A drone carries a rescue buoy in an elastic strap, a silicone loop 7 mm wide and 1 mm thick, and this part is the eye at the strap's free end. A 3 mm steel pin through it holds the strap's 17 N, then is pulled out sideways to drop the buoy. The eye sits between two cheeks 9.4 mm apart, in a round seat of 7.2 mm radius. Lifeguards reload it by hand, often with wet and sandy fingers: they push it into the seat, and the pin, whose cone narrows to 1.4 mm, has to find its way in. It should be easy to spot on the sand. 40 a year.

A small grooved pulley does all of this, turned from aluminium bar, parted off and turned round for the second flare. It is 14 mm across and 9 mm wide, so it has 0.2 mm of room on every side in its seat: loose enough for fine sand, close enough to line up with the pin. Beach sand has grains of 0.5 mm too. Beside the eye, one over 0.4 mm (the room of both sides) keeps it from going in. Behind the eye, one over 0.5 mm (the 0.2 mm of room and 0.15 mm of play round the pin, both in the bore and in the cheeks' 3.3 mm holes) keeps the pin from passing. So eye and seat are rinsed before each reload, and again if sandy fingers bring in such a grain.

The strap lies in a groove 7.2 mm wide on a 10 mm core. The flanges stand 2 mm above the core and the strap is 1 mm thick, so it stays below their edge and can't rub on the cheeks.

The bore is 3.3 mm, to let a gritty pin slide. At both ends it flares by 0.8 mm to 4.9 mm, so the pin's 1.4 mm point still enters when it is 1.7 mm off centre, and either face may go first. Under 17 N the bore bears on the pin with less than 1 MPa. Orange anodising makes it easy to find.

The model, in CadQuery:

```python
"""Thimble."""

import cadquery as cq

PIN_BORE = 3.3
THIMBLE_D, THIMBLE_W, THIMBLE_CORE, THIMBLE_GROOVE, THIMBLE_MOUTH = 14, 9, 10, 7.2, 0.8

groove = (
    cq.Workplane("XY")
    .circle(THIMBLE_D)
    .circle(THIMBLE_CORE / 2)
    .extrude(THIMBLE_GROOVE / 2, both=True)
)

thimble = (
    cq.Workplane("XY")
    .cylinder(THIMBLE_W, THIMBLE_D / 2)
    .faces("<Z or >Z")
    .edges()
    .chamfer(0.2)
    .faces(">Z")
    .workplane()
    .hole(PIN_BORE)
    .faces("<Z or >Z")
    .edges(cq.selectors.RadiusNthSelector(0))
    .chamfer(THIMBLE_MOUTH)
    .cut(groove)
)

result = thimble
```
